We need the upper bearing for the output shaft of a small servo. Take the top of the case's deck as z = 0, up positive. The seat is a plastic hole for a 5.7 mm diameter, running from z = −1.7 to 0, and it closes a pressed-in part's bore by about 0.01 mm. The ground journal is 4.985 mm across. A 5.9 mm shoulder on the shaft ends at z = −2.4 and needs about 0.1 mm end play under your part; the arm's hub starts at z = 1.2.

The shaft swings 60 degrees each way and turns 60 degrees in 0.11 s. Radial load reaches 115 N at stall. Nobody will oil it after assembly, and the wing is dusty. Free play at the arm matters. Quantity: 20,000 a year.

With no oiling in service, oil-filled sintered bronze suits a slow, swinging shaft. The bushing is turned from bar.

The body is 5.7 mm across for the seat. A 6.4 mm flange, 0.6 mm thick, stops it against the underside of the deck and takes the shaft's thrust. Its lower face is at z = −2.3, which leaves the 0.1 mm end play over the shoulder. The top stands 0.2 mm proud of the deck, well below the arm.

That makes it 2.5 mm long. Less the lead-ins, 115 N on 5.0 x 2.3 mm is 10 MPa, modest for bronze at this speed.

The finished bore is 5.00 mm, for 0.015 mm play. Since the seat squeezes the 0.35 mm wall, the bore is sized last, after pressing in.

The part in CadQuery (millimetres):

```python
"""Bushing. Here z = 0 is the underside of the servo's case, 19.8 mm below the top of the deck."""

import cadquery as cq

SEAT_ROOF = 18.1
BUSH_D, BUSH_BORE, BUSH_TOP = 5.7, 5.0, 20.0
BUSH_Z, BUSH_FLANGE_D = 17.5, 6.4
LEAD_IN = 0.1

bush = (
    cq.Workplane("XY", origin=(0, 0, BUSH_Z))
    .circle(BUSH_FLANGE_D / 2)
    .extrude(SEAT_ROOF - BUSH_Z)
    .faces(">Z")
    .workplane()
    .circle(BUSH_D / 2)
    .extrude(BUSH_TOP - SEAT_ROOF)
    .faces(">Z")
    .workplane()
    .hole(BUSH_BORE)
)

# The bushing's bore has a lead-in at each end.
bush = bush.faces(">Z").edges().chamfer(LEAD_IN)
bush = bush.faces("<Z").edges(cq.selectors.RadiusNthSelector(0)).chamfer(LEAD_IN)

result = bush
```
